The left travel drive of a small tracked machine sits in a housing that is open on its inboard side, and a removable lid must close it against mud. Take the sprocket axle as datum. The housing's wall is 1.5 mm thick. Its outside is an arc of 28 mm radius round the axle, with straight flanks that meet an end plate 41 mm ahead, 20.4 mm below the axle and 13.6 mm above it. Inside, the drive's cup offers a flat face 2 mm below the housing's rim, with six M2 threads on a 32 mm circle. A soft sealing pad 3 mm thick goes behind the lid, round the cup. Nothing may stand out past the rim, where stones pass. Owners take it off to reach the motor plug; 200 a year.

With the cup's face 2 mm below the rim, a 2 mm sheet lies exactly flush. Countersunk M2 screws keep their heads flush too: the sinks are 4.6 mm across and 1.1 mm deep, so the sheet still has 0.9 mm of straight hole under them.

The lid is laser-cut from aluminium, drilled, countersunk and anodised, so it doesn't rust when the owner scratches it. Its outline stays 0.5 mm inside the housing's wall and 0.5 mm short of the end plate. That takes up the spread of a rolled and welded housing, and the pad behind closes the gap. The flanks are not symmetrical about the axle and the sinks are on one face, so this lid fits the left side only. The two front corners have 1 mm radii.

CAD program (FreeCAD, mm):

```python
"""Left cover. Its outer face is z = 0 and looks down."""

import math
import FreeCAD as App
import Part
from FreeCAD import Vector

CLEAR = {2: 2.4, 2.5: 2.9, 3: 3.4, 5: 5.5}  # clearance holes by thread
SUNK = {2: 4.6, 2.5: 5.8, 3: 6.9}  # countersinks for ISO 10642 heads
SHEET, WEB, PLATE = 2, 1.5, 4
PITCH = 18
SHOE_T = 1.5
SHOE_LIFT = 4
GROUSER_H = 2.5
PIN_Z = SHOE_LIFT + SHOE_T + GROUSER_H
TEETH = 23  # hunting tooth: a barrel lies in every second gap
SPROCKET_R = PITCH / 2 / math.sin(2 * math.pi / TEETH)
SPROCKET_Y, SPROCKET_Z = -167, PIN_Z + SPROCKET_R
BEAM_REAR = -122
SHROUD_R = 28
NOSE_Z = (21, 55)
COVER_SCREW_R, COVER_GAP = 16, 0.5  # the cover seats on the cup, and lies flush inside the shroud
NOSE_Y = BEAM_REAR - PLATE - SPROCKET_Y


def polar(r, angle):
    return Vector(r * math.cos(math.radians(angle)), r * math.sin(math.radians(angle)), 0)


def flank_angle(z, way):
    """Which way the lower (1) or the upper (-1) flank of a drive housing looks; it meets the end plate at the height z."""
    corner = Vector(z - SPROCKET_Z, NOSE_Y, 0)
    return math.degrees(math.atan2(corner.y, corner.x) + way * math.acos(SHROUD_R / corner.Length))


def teardrop(short=0.0, inset=0.0):
    """The face of a drive housing, or one this far inside it: round at the axle, tapering to this far short of the beam's end plate; x is up."""
    touches, ends = [], []
    for z, way in zip(NOSE_Z, (1, -1)):
        angle = flank_angle(z, way)
        touch, along = polar(SHROUD_R - inset, angle), polar(1, angle - way * 90)
        touches.append(touch)
        ends.append(touch + along * ((NOSE_Y - short - touch.y) / along.y))
    edges = [
        Part.LineSegment(ends[0], touches[0]).toShape(),
        Part.Arc(touches[0], Vector(0, inset - SHROUD_R, 0), touches[1]).toShape(),
        Part.LineSegment(touches[1], ends[1]).toShape(),
        Part.LineSegment(ends[1], ends[0]).toShape(),
    ]
    return Part.Face(Part.Wire(edges))


cover = teardrop(COVER_GAP, WEB + COVER_GAP).extrude(Vector(0, 0, SHEET))
corners = [
    e for e in cover.Edges
    if abs(e.CenterOfMass.z - SHEET / 2) < 0.01 and e.CenterOfMass.y > NOSE_Y - COVER_GAP - 0.01
]
cover = cover.makeFillet(1, corners)

hole_r, sunk_r = CLEAR[2] / 2, SUNK[2] / 2
for i in range(6):
    place = polar(COVER_SCREW_R, i * 60)
    cover = cover.cut(Part.makeCylinder(hole_r, SHEET, place))
    cover = cover.cut(Part.makeCone(sunk_r, hole_r, sunk_r - hole_r, place))

result = cover
Part.show(result)
```
